We need the rear post between the press and the tooling rack of an assembly cell; four a year. Measure up from its foot plate, which has four 9 mm holes on a 40 mm square.

80 x 80 rails from our slot-8, 40 mm grid system meet it on centre: right and front faces at 130, 795 and 1,870; left face at 210, 940 and 1,785. Each hangs on two M8 button heads inside the post's slots, turned by a 5 mm key from the opposite face. The heads lie 20 above and below the rail's centre. The upper one is in the front slot on the right face, the rear slot on the left face, and the right slot on the front face.

The post ends level with the top rails, under a cap with four 6.8 mm pegs. Allow 1.4 kN down and 300 N up. The hall is dry.

The rails decide this post. I use 80 x 80 T-slot profile in 6063, sawn to 1,870 + 40 = 1,910, so its top is flush with the upper rails. It has about 1,900 mm² of metal, so 1.4 kN gives 0.7 MPa; strength is no issue.

Nine rails with two screws each need 18 key holes. They are 7 mm, which passes a 5 mm key, and go straight through the 80 mm, because the key enters from the face opposite the rail. Each lies on a slot's centre line, where the 8.2 mm mouth is already open.

The profile's four 6.8 mm cores are the tapping size for M8. At the foot they are threaded 27 deep for the foot plate. At the top they stay plain for the cap's pegs. Drilling and tapping come before anodising, so the holes are coated too.

The part in build123d (millimetres):

```python
"""Press post rear left."""

from functools import cache
from build123d import *

UP = (0, 0, 1)
DOWN = (0, 0, -1)
RIGHT = (1, 0, 0)
BACK = (0, 1, 0)
FRONT = (0, -1, 0)
SIDES = (-1, 1)
CLEAR = {3: 3.4, 4: 4.5, 5: 5.5, 6: 6.6, 8: 9, 10: 11}
GRID, POST = 40, 80
SLOT_W, SLOT_LIP, SLOT_ROOM, SLOT_SHOULDER, SLOT_DEPTH = 8.2, 4.3, 20, 8, 12.5
PROFILE_R, PROFILE_WALL, CORE_D, CORE_THREAD, KEY_HOLE = 4, 2.3, 6.8, 27, 7
CONNECTOR = (16, 17, 2.5)  # the steel plate that spreads a connector screw's pull over the slot's lips
X_LEG, X_RACK, X_PRESS = -1640, -1400, 440
Y_TABLE, Y_FRONT, Y_REAR = -200, 40, 640
Y_INNER = (Y_FRONT + GRID / 2, Y_REAR - GRID / 2)  # the inner slots of the front and rear rails
Z_POST, Z_TABLE, Z_TOP = 40, 1012, 1950
Z_BASE, Z_DECK_RAIL, Z_SILL, Z_SERVICE, Z_HEAD = 170, 835, 980, 1065, 1825
Z_ROOF = Z_TOP - GRID
Z_RACK_BASE = Z_BASE + POST
X_TOOLING = (-1195, -955, -645)
Z_TRACK_RAILS = (1040, 1590)
X_TABLE_STUB, X_UPRIGHT = 248, 245
SIDE_CLEAR = Y_REAR - Y_FRONT - POST
Z_DECK = 1000
X_GUIDE = 348
DECK_STUBS = [(s * X_GUIDE, y) for s in SIDES for y in Y_INNER]
TABLE_STUBS = [(s * X_TABLE_STUB, Y_TABLE - GRID / 2) for s in SIDES]


def at(origin, z=UP, x=None):
    """A place whose z axis points along z."""
    return Location(Plane(origin, x_dir=x or (BACK if abs(Vector(z).X) > 0.9 else RIGHT), z_dir=z))


def level(points, z):
    return [(x, y, z) for x, y in points]


def square(pitch):
    return [(s * pitch / 2, t * pitch / 2) for s in SIDES for t in SIDES]


def boss(points, way, d, height, mode=Mode.ADD):
    with Locations(*[at(p, way) for p in points]):
        Cylinder(d / 2, height, align=(Align.CENTER, Align.CENTER, Align.MIN), mode=mode)


def holes(points, face, d, depth):
    """Holes that go in at points, on a face that looks along `face`."""
    boss(points, -Vector(face), d, depth, Mode.SUBTRACT)


def quarter_turns(points):
    return [[(x * c - y * s, x * s + y * c) for x, y in points] for c, s in ((1, 0), (0, 1), (-1, 0), (0, -1))]


def cores(size):
    return square(GRID) if size == POST else [(0, 0)]


def profile_outline(size):
    """The extruded section: its outline (x, y and, at the corners, a radius) and its hollows."""
    half, floor = size / 2, SLOT_ROOM / 2 - (SLOT_DEPTH - SLOT_SHOULDER)
    flank = [(SLOT_W / 2, 0), (SLOT_W / 2, SLOT_LIP), (SLOT_ROOM / 2, SLOT_LIP), (SLOT_ROOM / 2, SLOT_SHOULDER), (floor, SLOT_DEPTH)]
    slot = [(-u, d) for u, d in flank] + flank[::-1]
    side = [(half - d, c + u) for c in sorted({y for _, y in cores(size)}) for u, d in slot] + [(half, half)]
    outline = [(*p, PROFILE_R) if p is turn[-1] else p for turn in quarter_turns(side) for p in turn]
    near, far = half - GRID / 2 + SLOT_ROOM / 2 + PROFILE_WALL, half - PROFILE_WALL
    hollows = quarter_turns([(near, near), (far, near), (far, far - 1.5), (far - 1.5, far), (near, far)])
    if size == POST:
        neck, hub = GRID / 2 - SLOT_ROOM / 2 - PROFILE_WALL, SLOT_DEPTH
        arm = [(hub, -hub), (half - 13.8, -hub), (half - 9, -neck), (far, -neck), (far, neck), (half - 9, neck), (half - 13.8, hub)]
        hollows.append([p for turn in quarter_turns(arm) for p in turn])
    return outline, hollows


@cache
def profile_section(size):
    outline, hollows = profile_outline(size)
    with BuildSketch() as section:
        Polygon(*[p[:2] for p in outline], align=None)
        fillet([v for v in section.vertices() if min(abs(v.X), abs(v.Y)) > size / 2 - 0.01], PROFILE_R)
        for hollow in hollows:
            Polygon(*hollow, align=None, mode=Mode.SUBTRACT)
        with Locations(*cores(size)):
            Circle(CORE_D / 2, mode=Mode.SUBTRACT)
    return section.sketch


MEMBERS = []


class Member:
    """A length of profile in the frame. ends: where it hangs in another member's slots, on connector plates and button screws in its tapped cores."""

    def __init__(self, piece, size, start, way, length, ends=(0, 1), across=None, diagonals=SIDES):
        self.piece, self.size, self.length, self.ends, self.way, self.diagonals = piece, size, length, ends, Vector(way), diagonals
        self.place, self.beyond = at(start, way, across or {UP: RIGHT, RIGHT: BACK, BACK: UP}[way]), []
        MEMBERS.append(self)

    def connectors(self, end):
        """Where the screw heads bear: two cores on a diagonal."""
        seat = SLOT_LIP + CONNECTOR[2]
        return [(x, y, self.length + seat if end else -seat) for x, y in cores(self.size) if x * y * self.diagonals[end] >= 0]

    def sees(self, other, spot):
        """A point of another member, in this one's coordinates."""
        return (self.place.inverse() * other.place * Pos(spot)).position

    def holds(self, other, spot):
        p = self.sees(other, spot)
        return max(abs(p.X), abs(p.Y)) < self.size / 2 and 0 < p.Z < self.length

    def key_holes(self):
        """Where the key passes through this member to the screw heads that lie in its slots, and to those of the members beyond it."""
        heads = [(other, head) for other in MEMBERS for end in other.ends for head in other.connectors(end) if self.holds(other, head)]
        heads += [(other, head) for other in self.beyond for head in other.connectors(0)]
        spots = [[round(v, 3) for v in self.sees(other, head)] for other, head in heads]
        return [((self.size / 2, y, z), RIGHT) if abs(x) > abs(y) else ((x, self.size / 2, z), BACK) for x, y, z in spots]


def post(piece, x, y, low=Z_POST, high=Z_TOP, size=POST, ends=()):
    return Member(piece, size, (x, y, low), UP, high - low, ends)


def rail_x(piece, x0, x1, y, z, ends=(0, 1)):
    return Member(piece, POST, (x0 + GRID, y, z), RIGHT, x1 - x0 - POST, ends, FRONT if y == Y_REAR else BACK)


def rail_y(piece, x, y0, y1, z, diagonals=SIDES):
    return Member(piece, POST, (x, y0 + GRID, z), BACK, y1 - y0 - POST, diagonals=diagonals)


LEG = post("Corner leg", X_LEG, Y_FRONT, high=Z_BASE + GRID)
RACK_POST = post("Rack post front", X_RACK, Y_FRONT, low=Z_BASE + GRID, ends=(0,))
RACK_POST_REAR = post("Rack post rear", X_RACK, Y_REAR)
FRONT_POSTS = [post(f"Press post front {side}", s * X_PRESS, Y_FRONT) for s, side in zip(SIDES, ("left", "right"))]
REAR_POSTS = [post(f"Press post rear {side}", s * X_PRESS, Y_REAR) for s, side in zip(SIDES, ("left", "right"))]
TABLE_POSTS = [post(f"Table post {side}", s * X_PRESS, Y_TABLE, high=Z_TABLE) for s, side in zip(SIDES, ("left", "right"))]
LONG_RAIL = rail_x("Long base rail", X_LEG, -X_PRESS, Y_FRONT, Z_BASE)
RACK_BASE_RAIL = rail_x("Rack base rail", X_RACK, -X_PRESS, Y_REAR, Z_RACK_BASE)
RACK_RAILS = [rail_x("Rack rail", X_RACK, -X_PRESS, y, z) for z in (Z_SILL, Z_HEAD) for y in (Y_FRONT, Y_REAR)]
RACK_SIDES = [rail_y("Side rail", X_RACK, Y_FRONT, Y_REAR, z) for z in (Z_RACK_BASE, Z_SILL, Z_HEAD)]
SERVICE_LINKS = [rail_x("Link", X_LEG, X_RACK, Y_FRONT, z, ends=(1,)) for z in (Z_SERVICE, Z_ROOF)]
PRESS_SIDES = {z: [rail_y("Side rail", s * X_PRESS, Y_FRONT, Y_REAR, z) for s in SIDES] for z in (Z_BASE, Z_DECK_RAIL, Z_ROOF)}
TABLE_LINKS = [rail_y("Link", s * X_PRESS, Y_TABLE, Y_FRONT, z, (1, 1)) for z in (Z_BASE, Z_DECK_RAIL) for s in SIDES]
for table_post, *side_rails in zip(TABLE_POSTS, PRESS_SIDES[Z_BASE], PRESS_SIDES[Z_DECK_RAIL]):
    table_post.beyond = side_rails
TABLE_BASE_RAIL, ROOF_RAIL, ROOF_RAIL_REAR = (rail_x("Press rail", -X_PRESS, X_PRESS, y, z) for y, z in ((Y_TABLE, Z_BASE), (Y_FRONT, Z_ROOF), (Y_REAR, Z_ROOF)))
TABLE_RAIL = rail_x("Table rail", -X_PRESS, X_PRESS, Y_TABLE, Z_DECK_RAIL)
DECK_RAIL = rail_x("Deck rail front", -X_PRESS, X_PRESS, Y_FRONT, Z_DECK_RAIL)
DECK_RAIL_REAR = rail_x("Deck rail rear", -X_PRESS, X_PRESS, Y_REAR, Z_DECK_RAIL)
BASE_RAIL_REAR = rail_x("Base rail rear", -X_PRESS, X_PRESS, Y_REAR, Z_BASE)
UPRIGHTS = [post("Upright", s * X_UPRIGHT, Y_INNER[1], Z_BASE + GRID, Z_DECK_RAIL - GRID, GRID, (0, 1)) for s in SIDES]
STUBS = {p: post("Table stub" if p in TABLE_STUBS else "Deck stub", *p, Z_DECK_RAIL + GRID, Z_DECK, GRID, (0,)) for p in DECK_STUBS + TABLE_STUBS}
TABLE_BARS = [Member("Table bar", GRID, (x, Y_TABLE - GRID / 2, Z_DECK - GRID / 2), RIGHT, X_PRESS - X_TABLE_STUB - 1.5 * GRID) for x in (GRID - X_PRESS, X_TABLE_STUB + GRID / 2)]
MULLIONS = {x: [post("Mullion", x, y, Z_SILL + GRID, Z_HEAD - GRID, GRID, (0, 1)) for y in Y_INNER] for x in X_TOOLING}
TRACK_RAILS = {x: [Member("Track rail", GRID, (x, Y_FRONT + GRID, z), BACK, SIDE_CLEAR) for z in Z_TRACK_RAILS] for x in X_TOOLING}


def member(piece):
    return next(m for m in MEMBERS if m.piece == piece)


piece = "Press post rear left"
top_tapped = False
top_clear = 0

bar = member(piece)
with BuildPart() as p:
    extrude(profile_section(bar.size), bar.length, dir=UP)
    holes(level(cores(bar.size), 0), DOWN, 8, CORE_THREAD)
    if top_tapped:
        holes(level(cores(bar.size), bar.length), UP, 8, CORE_THREAD + top_clear)
    if top_clear:
        holes(level(cores(bar.size), bar.length), UP, CLEAR[8], top_clear)
    for face in (RIGHT, BACK):
        if spots := sorted({spot for spot, way in bar.key_holes() if way == face}):
            holes(spots, face, KEY_HOLE, bar.size)

result = p.part
```
